Design the moving core of an air gripper: piston, rod below, air tube above. Zero is the cylinder floor, where it rests; it rises 25 mm.

- Cylinder: 50 mm bore up to 48. The cap's stop face is at 55, with a 10.7 mm hole and an O-ring for a 10 mm tube centred at 59.
- Rod guide: 16 mm bush from −14 to −26, O-ring at −30.3.
- Piston fittings: U-cup 50 × 42 × 5.5, magnet 49 × 42 × 4, guide band 50 × 47 × 4.
- Disc: its washer meets the rod end at −63.5. Its M12 × 1.25 shank reaches −44, with thread run-out next to the washer.

Air at up to 8 bar pushes up with 1,340 N. A knock of 250 N acts sideways at −82.5. A separate air line needs 4 mm clear right through. Fitters must turn the rod from below with a 6 mm key. Keep it light. 500 a year.

Everything is turned from one bar of 6061-T6. That wastes metal, but at 500 a year it beats joining rod, piston and tube and sealing the joints. Hard anodising, polished on rod and tube, gives the seals a lasting surface.

The stop face at 55 less 25 mm of stroke puts the hub's top at 30. The tube ends at 65, so it fills its O-ring even at rest. A 6.2 mm passage leaves it a 1.9 mm wall.

The guide band sits at 18.3, near the crown and far from the bush, which lowers the side loads. The rod is 15.93 mm. Where its tapped hole ends, the knock's 42 mm lever gives about 39 N/mm². A counterbore 2.5 mm deep clears the shank's run-out.

A hexagon socket, 6.1 mm across flats, is broached above the tapped hole for the key. A 12 mm deep pocket in the crown saves about 29 g.

The part in build123d (millimetres):

```python
"""Piston."""

from math import radians, tan
from build123d import *

STROKE = 25
EDGE = 0.5
LEAD_ANGLE = 20  # cones that a seal passes
DRILL_POINT = 140
SHANK_D = 12
SHANK_CORE = 10.8
BODY_L = 87
BORE_D, FLOOR_Z = 50, 20  # H8, fine bored and polished to Ra 0.4
NOSE_L = 15
NOSE_EDGE_R = 2
SPIGOT_L = 12
SLEEVE_L = 60
BUSH_BORE = 16
CUP_BORE = 42
BAND_BORE = 47
MAGNET_BORE = 42
WASHER_T = 1.5
PISTON_D, PISTON_H = 49.4, 22
CUP_Z, CUP_GROOVE_W = 5.5, 6
MAGNET_Z, MAGNET_GROOVE_W = 12.5, 4.3
BAND_Z, BAND_GROOVE_W = 18.3, 4.2  # as far from the bush as it can be
HUB_D, CROWN_POCKET_D, CROWN_POCKET_DEPTH = 15, 37, 12
ROD_PLAY, LEAD_L = 0.07, 1.5  # hard anodising takes up 0.025 of the play
TUBE_D, TUBE_L, PASSAGE_D = 10, 35, 6.2  # rod and tube are polished to Ra 0.2 after anodising
KEY_AF, KEY_L = 6.1, 10  # socket for an ISO 2936 key of 6 mm: 6.075 once anodised
ROD_TAP_L, ROD_DRILL_L = 23, 28
ROD_CBORE_D, ROD_CBORE_L, ROD_MOUTH_D = 12.2, 2.5, 13  # clears the run-out of the disc's thread
ROD_D = BUSH_BORE - ROD_PLAY
ROD_L = FLOOR_Z + SLEEVE_L - NOSE_L - WASHER_T
HUB_TOP = BODY_L - SPIGOT_L - STROKE - FLOOR_Z
TUBE_TOP = HUB_TOP + TUBE_L
KEY_Z = ROD_DRILL_L - ROD_L
PISTON_GROOVES = ((CUP_BORE, CUP_Z, CUP_GROOVE_W), (MAGNET_BORE, MAGNET_Z, MAGNET_GROOVE_W), (BAND_BORE, BAND_Z, BAND_GROOVE_W))
LEAD_SLOPE = tan(radians(LEAD_ANGLE))


def point_length(d):
    """Length of a drill's point."""
    return d / 2 / tan(radians(DRILL_POINT / 2))


def rim(builder, d, z):
    """The round edge of diameter d at height z."""
    return [e for e in builder.edges().filter_by(GeomType.CIRCLE)
            if abs(2 * e.radius - d) < 1e-3 and (e.arc_center - Vector(0, 0, z)).length < 1e-3]


def drilling(d, depth):
    """A drilled hole with its point, from the origin down."""
    with BuildPart() as hole:
        with BuildSketch(Plane.XZ):
            Polygon((0, 0), (0, -depth - point_length(d)), (d / 2, -depth), (d / 2, 0), align=None)
        revolve(axis=Axis.Z)
    return hole.part


def turned_piston():
    lead = LEAD_L * LEAD_SLOPE
    with BuildPart() as piston:
        # Rod, piston, stop hub and upper tube, with a lead-in for the seal at each end
        with BuildSketch(Plane.XZ):
            Polygon((0, -ROD_L), (ROD_D / 2 - lead, -ROD_L), (ROD_D / 2, LEAD_L - ROD_L), (ROD_D / 2, 0),
                    (PISTON_D / 2, 0), (PISTON_D / 2, PISTON_H), (HUB_D / 2, PISTON_H), (HUB_D / 2, HUB_TOP),
                    (TUBE_D / 2, HUB_TOP), (TUBE_D / 2, TUBE_TOP - LEAD_L), (TUBE_D / 2 - lead, TUBE_TOP),
                    (0, TUBE_TOP), align=None)
        revolve(axis=Axis.Z)
        chamfer(rim(piston, PISTON_D, 0) + rim(piston, PISTON_D, PISTON_H), EDGE)
        fillet(rim(piston, ROD_D, 0), NOSE_EDGE_R)
        fillet(rim(piston, TUBE_D, HUB_TOP), EDGE)
    return piston.part


with BuildPart() as piston:
    add(turned_piston())
    # Grooves for U-cup, magnet and wear band
    for d, z, width in PISTON_GROOVES:
        with BuildSketch(Plane.XY.offset(z)):
            Circle(BORE_D / 2)
            Circle(d / 2, mode=Mode.SUBTRACT)
        extrude(amount=width / 2, both=True, mode=Mode.SUBTRACT)
    # Lightening pocket in the crown
    with BuildSketch(Plane.XY.offset(PISTON_H)):
        Circle(CROWN_POCKET_D / 2)
        Circle(HUB_D / 2, mode=Mode.SUBTRACT)
    extrude(amount=-CROWN_POCKET_DEPTH, mode=Mode.SUBTRACT)
    # Through passage, tapped below for the disc
    Hole(PASSAGE_D / 2)
    with Locations(Plane(origin=(0, 0, -ROD_L), z_dir=(0, 0, -1))):
        CounterSinkHole(ROD_CBORE_D / 2, ROD_MOUTH_D / 2, ROD_CBORE_L, counter_sink_angle=60)
        Hole(SHANK_D / 2, ROD_TAP_L)
        add(drilling(SHANK_CORE, ROD_DRILL_L), mode=Mode.SUBTRACT)
    # A key through the disc turns the rod, so the sleeve is changed from below, with the gripper mounted
    with BuildSketch(Plane.XY.offset(KEY_Z)):
        RegularPolygon(KEY_AF / 2, 6, major_radius=False)
    extrude(amount=KEY_L, mode=Mode.SUBTRACT)

result = piston.part
```
